We need the slide that moves the upper turret square to the 45° bed, from −45 to +65 mm. Datum: on the tops of its two ways, midway between them, level with the turret's axis at zero travel; x right as seen from the turret, y toward the turret, z along the travel, upward (a left-handed set).

- Ways: 350 mm over their outsides, each 80 mm wide with an edge 35 mm thick. Keepers go behind them, a tapered gib beside one.
- Turret foot: face at y 45, x −180 to 115, z ±140, with M16 holes at x −150, −40 and 70, z ±115. Left of the foot, the turret's neck reaches down to z −153.
- Ball nut housing: screw's axis at y −70, top at y −23, 100 mm wide, z −227 to −171, with M10 threads at x ±39, z −213 and −185, and its oil hole at x 0, z −199.

The worst cut is 4 kN along z, at x −543, y 500. Ways, keepers and nut need metered oil. Coolant mist gets in. Quantity: 40 a year.

The turret hangs well in front of the ways, so tipping governs. With the contact centres two thirds of 320 mm apart, the cut, 570 mm from the screw's axis, puts 4,000 × 570 / 213 = 10.7 kN on one end of the keepers. The slide is therefore a 45 mm plate, 410 × 320 mm, with a lip down each side for the keepers' M10 screws. One lip leaves room for the gib, the other for a thin liner.

Grey iron, cast and stress-relieved, gives plate, lips and nut seat in one piece. The nut sits mostly below the plate and behind it, so a tongue 110 mm wide reaches back to y −23 and hangs 47 mm below the plate's end.

On the front, a 4 mm ledge at z −140 carries the turret's foot, so its weight doesn't rest on screw friction alone. The ledge is cut away at the left, where the neck reaches lower.

Three gun-drilled 6 mm galleries bring oil from one side to both ways, the keepers and the nut.

The model, in FreeCAD:

```python
"""Y slide, drawn in the frame of its ways: x runs left, and z = 0 lies 20 mm below the brief's datum.

At the end it is moved to its place on the slanted bed, measured from the spindle line.
"""

import FreeCAD as App
import Part
from FreeCAD import Vector

UPPER_DISC_X = -40
PLAY = 0.04
STOCK = 4
FLANGE_THICK, HOUSING_TOP = 12, 47  # ball nut 32
NUT_HOUSING = 56
Y_BRACKET_W = -68
Y_SCREW_U = 770
Y_NUT_Z = -91
STACK_OFFSET = 475
UPPER_X = UPPER_DISC_X + STACK_OFFSET
WAY_SPAN = (95, 175)
WAY_THICK = 35
SLIDE_HALF = 205
SLIDE_THICK = 45
KEEPER_SCREW_X = 194
LINER = 1.5
GIB = 9
GIB_TAPER = 0.01
OIL_WAY = 5
GALLERY_Y = 20
KEEPER_OIL_X = 189
GIB_STUD = (8, 55, 12)
SHORT_SLIDE = 320
Y_WAY_U, Y_SLIDE_W = 700, -20
INDEX_MOTOR_Z = 295
TURRET_FOOT_HALF = 140
PX = Vector(1, 0, 0)
PY = Vector(0, 1, 0)
NY = Vector(0, -1, 0)
NZ = Vector(0, 0, -1)

# The slide is drawn in the frame of its ways, and the ball nut lies in that frame
Y_WAY = App.Placement(Vector(UPPER_X, Y_WAY_U, Y_SLIDE_W), App.Rotation(Vector(0, 0, 1), 180))
NUT_Y = Y_WAY_U - Y_SCREW_U
NUT_Z = Y_BRACKET_W + Y_NUT_Z - Y_SLIDE_W
PITCH = {8: 1.25, 16: 2}
CLEARANCE = {10: 11}
COUNTERBORE = {10: 18}


def block(x, y, z):
    """A box between the two values of each span."""
    return Part.makeBox(x[1] - x[0], y[1] - y[0], z[1] - z[0], Vector(x[0], y[0], z[0]))


def drill(d, grip, sunk, at):
    """A clearance hole down along y, counterbored where the head is sunk."""
    hole = Part.makeCylinder(CLEARANCE[d] / 2, grip + 1, at, NY)
    return hole.fuse(Part.makeCylinder(COUNTERBORE[d] / 2, sunk, at, PY))


def drilling(at, way, d, depth):
    """A blind hole with the drill's point at its end."""
    hole = Part.makeCylinder(d / 2, depth, at, way)
    return hole.fuse(Part.makeCone(d / 2, 0, 0.3 * d, at + way * depth, way))


def tapped_hole(at, way, d, pitch, depth):
    """The drill runs two pitches past the thread."""
    return [drilling(at, way, d - pitch, depth + 2 * pitch), Part.makeCylinder(d / 2, depth, at, way)]


def tap(at, way, d, depth):
    """The thread runs two pitches past the screw."""
    return tapped_hole(at, way, d, PITCH[d], depth + 2 * PITCH[d])


def passage(start, end, d, clear=0):
    """A drilling from one point to another; on a slanted face it begins clear of the first."""
    way = (end - start).normalize()
    return drilling(start - way * clear, way, d, (end - start).Length + clear)


def gib_back(length, z):
    """Where the gib's tapered back lies; its thick end is at the head."""
    return WAY_SPAN[1] + GIB - GIB_TAPER * (length / 2 - z)


def slide_body():
    """The slide's plate, with a lip beside each way, room for the gib at one and a liner at the other, and seats for the way liners."""
    end = SHORT_SLIDE / 2
    span, lip = (-end - 30, end + 30), -WAY_THICK - PLAY
    inner, top = WAY_SPAN[0] - STOCK, SLIDE_THICK + STOCK
    edge = -TURRET_FOOT_HALF - Y_SLIDE_W
    body = block((-SLIDE_HALF, SLIDE_HALF), (lip, top), (-end, end))

    # the face between the liners is milled only as far as z = -120
    body = body.cut(block((-inner - 1, inner + 1), (lip - 1, -STOCK), span))
    body = body.cut(block((-inner - 1, inner + 1), (-2 * STOCK, 0), (-120, span[1])))
    body = body.cut(block((-WAY_SPAN[1] - LINER, -inner), (lip - 1, LINER), span))
    corners = [(inner, span[0]), *[(gib_back(SHORT_SLIDE, z), z) for z in span], (inner, span[1]), (inner, span[0])]
    gib_room = Part.Face(Part.makePolygon([Vector(x, lip - 1, z) for x, z in corners]))
    body = body.cut(gib_room.extrude(Vector(0, LINER - lip + 1, 0)))

    # tongue for the nut housing
    tongue = block((-55, 55), (NUT_Y + HOUSING_TOP, top), (NUT_Z - FLANGE_THICK - NUT_HOUSING, NUT_Z + 10))
    tongue = tongue.makeFillet(4, [e for e in tongue.Edges if e.BoundBox.YLength > 1])
    body = body.fuse(tongue).removeSplitter()

    # The turret's seat ends in an edge that its foot stands on
    body = body.cut(block((-SLIDE_HALF - 30, SLIDE_HALF + 30), (SLIDE_THICK, top + STOCK), (edge, span[1])))
    motor_x = STACK_OFFSET - INDEX_MOTOR_Z - 10
    body = body.cut(block((motor_x, SLIDE_HALF + 30), (SLIDE_THICK, top + STOCK), (span[0], edge + 40)))
    return body.removeSplitter()


def slide_holes():
    end = SHORT_SLIDE / 2
    holes = []

    # keeper screws
    for x in (-KEEPER_SCREW_X, KEEPER_SCREW_X):
        for z in (30 - end, 0, end - 30):
            holes.append(drill(10, 34 + WAY_THICK + PLAY, 11 + 2 * STOCK, Vector(x, 34, z)))

    # nut housing screws
    middle = NUT_Z - FLANGE_THICK - NUT_HOUSING / 2
    for x in (-39, 39):
        for z in (middle - 14, middle + 14):
            holes.append(drill(10, 26, 220, Vector(x, NUT_Y + HOUSING_TOP + 26, z)))

    # A nut on each side of the gib's head pushes and pulls it along this stud
    holes += tap(Vector(KEEPER_SCREW_X, -WAY_THICK / 2, end), NZ, GIB_STUD[0], GIB_STUD[2])

    # oil distributor
    holes += tapped_hole(Vector(-SLIDE_HALF, GALLERY_Y, 22), PX, 10, 1, 9)

    # Where each gallery's oil comes out, and the gallery's z: the near way, the ball nut, the far way
    way_x, oil_z = sum(WAY_SPAN) / 2, SHORT_SLIDE / 4 - 20
    nut = Vector(0, NUT_Y + HOUSING_TOP, middle)
    nut_gallery_z = max(middle, 14 - end)
    oil_points = [(Vector(-way_x, LINER, oil_z), oil_z), (nut, nut_gallery_z), (Vector(way_x, LINER, -oil_z), -oil_z)]
    # The two ways' galleries also feed a channel in each keeper, and from there the keeper's liner, the lip's liner and the gib
    keeper_oil_points = [(Vector(-KEEPER_OIL_X, -WAY_THICK, oil_z), oil_z), (Vector(KEEPER_OIL_X, -WAY_THICK, -oil_z), -oil_z)]

    # A flat start for the passage that begins clear of a slanted face
    way = (Vector(0, GALLERY_Y, nut_gallery_z) - nut).normalize()
    holes.append(Part.makeCylinder(4, 6, nut - way * 3, way))
    for out, z in oil_points + keeper_oil_points:
        holes.append(passage(out, Vector(out.x, GALLERY_Y, z), OIL_WAY, clear=3))

    # turret screws
    for x in (325, 435, 545):
        for z in (-115, 115):
            holes += tap(Vector(STACK_OFFSET - x, SLIDE_THICK, z - Y_SLIDE_W), NY, 16, 25)

    # eye bolt
    holes += tapped_hole(Vector(-15, SLIDE_THICK / 2, end), NZ, 16, 2, 27)

    # galleries
    for out, z in [*oil_points[:2], keeper_oil_points[-1]]:
        mouth = Vector(-SLIDE_HALF, GALLERY_Y, z)
        holes += tapped_hole(mouth, PX, 8, 1, 8)
        holes.append(passage(mouth, Vector(out.x + 4, GALLERY_Y, z), OIL_WAY + 1))
    return holes


slide = slide_body()
for hole in slide_holes():
    slide = slide.cut(hole)

result = slide.removeSplitter()
result.Placement = Y_WAY
Part.show(result)
```
